At the back of a robot's elbow casting is a hole through which the cable harness is reached, and it needs a closure that also holds the harness. Positions are across and along from the hole's centre, on the seat. The hole is 40 × 36 mm. Around it lies a milled seat of 65 × 61 mm with 8.5 mm corners, with M3 threads at (±25, ±23). It is flat and lies 2.2 mm below the outer skin in the middle, but the skin curves away across it and leaves it only 0.3 mm deep at its two sides. Inside, a P-clamp grips the 15 mm harness, which runs lengthways at 6.5 mm across and 29 mm deep. The clamp's foot needs an M4 fixing at (−9, 0), on a 20 mm spacer. It has to be shut on the harness before the hole is closed. The harness twists gently as the arm moves. Indoor use, IP40, 400 pieces a year.

Since the clamp must be closed first, it belongs on the lid and not in the casting: the fitter pulls the harness to the hole, clamps it, and puts the whole thing in place.

The lid is a flat plate of 64 × 60 mm with 8 mm corners, which leaves 0.5 mm all round in the seat. I cut it by laser from 5052 sheet and paint it. There is nothing to bend and no tool to pay for.

At 1.9 mm thick it lies 0.3 mm under the skin in the middle. But the lid is flat and the skin curves away, so its two side edges stand about 1.6 mm proud and can catch a sleeve or a hand. As drawn they are square: the lid's outer edge must be rounded by 0.5 mm all round before it is painted. 1.9 mm is also enough metal for a clinched M4 stud. The 4 mm hole for it is at (−9, 0). The stud's head ends flush outside, and the spacer screws onto it inside. A plain screw would show a head and could turn when the spacer is tightened.

Four 3.4 mm holes match the M3 threads.

The part in CadQuery (millimetres):

```python
"""Elbow lid."""

import cadquery as cq

STUD = (4, 12)
ELBOW_BUNDLE = 15
ELBOW_LID = 1.9
LID_CLAMP_FOOT = ELBOW_BUNDLE / 2 + 8
LID_STUD_AT = (6.5 - LID_CLAMP_FOOT, 0)

result = (
    cq.Workplane("XY")
    .box(64, 60, ELBOW_LID, centered=(True, True, False))
    .edges("|Z")
    .fillet(8)
    # clearance holes for the M3 lid screws
    .union(cq.Workplane("XY"))
    if False
    else cq.Workplane("XY")
    .rect(64, 60)
    .extrude(ELBOW_LID)
    .edges("|Z")
    .fillet(8)
    .cut(cq.Workplane("XY").rarray(50, 46, 2, 2).circle(3.4 / 2).extrude(ELBOW_LID))
    .cut(cq.Workplane("XY").center(*LID_STUD_AT).circle(STUD[0] / 2).extrude(ELBOW_LID))
)
```
